Service staff lift a drive backplane out of a server by the flange of its steel bracket, and a pad on that flange should show them where to hold and be kind to the thumb. The flange is 1.0 mm thick and reaches 10.3 mm back from the bracket's front face, which it meets in a bend of 2 mm outside radius, with two 2.1 mm holes 5.5 mm from its rear edge, 14 mm either side of the middle. The node's cover passes 4 mm above the flange, the pad must not come loose, and 50,000 are needed a year.

Blue PC-ABS marks the place to touch, and moulding gives the pad its rounded edges without further work. It is 42.6 mm long, enough for a thumb, and 2.2 mm thick, which leaves 1.8 mm under the cover.

It is 6.8 mm deep and starts level with the bracket's front face. Its first 2 mm hang over the rounded bend, and the other 4.8 mm rest on flat steel. The last 3.5 mm of the flange stay bare.

Two 2 mm pegs pass through the flange. Their tips are melted down to heads 3.4 mm wide and 0.5 mm high, so no screws are needed and the pad can't work loose. The fingers pull on the steel from below, so the pegs carry only the thumb's sideways push and some pull when it presses on the overhanging front edge. With 50 N there, 2 mm ahead of the flat steel and with the pegs 2.8 mm behind its start, each peg is pulled with 50 × 2 / 2.8 / 2 = 18 N. That is 6 MPa, and PC-ABS bears about 50 MPa. The corners are rounded to 1.5 mm and the top edge to 0.8 mm.

The part in CadQuery (millimetres):

```python
"""Backplane grip, placed as in the node: the bracket's front face is at x = 132.7, the flange's top at z = 50.5, and +x points to the rear."""

import cadquery as cq

SHEET = 1.0
BRACKET_X = 132.7
BRACKET_TOP = 50.5
GRIP_PEGS = [(137.5, 14), (137.5, -14)]


def staked(spots, d, start, end):
    """Pegs whose tips are melted down to flat heads."""
    way, head, high = (1 if end > start else -1), 1.7 * d, 0.5
    pegs = cq.Workplane("XY", origin=(0, 0, start)).pushPoints(spots).circle(d / 2).extrude(end - start)
    heads = cq.Workplane("XY", origin=(0, 0, end)).pushPoints(spots).circle(head / 2).extrude(way * high)
    return pegs.union(heads)


part = (
    cq.Workplane("XY", origin=(BRACKET_X, 0, BRACKET_TOP))
    .box(139.5 - BRACKET_X, 2 * 21.3, 2.2, centered=(False, True, False))
    .edges("|Z")
    .fillet(1.5)
    .faces(">Z")
    .edges()
    .fillet(0.8)
)

result = part.union(staked(GRIP_PEGS, 2, BRACKET_TOP, BRACKET_TOP - SHEET))
```
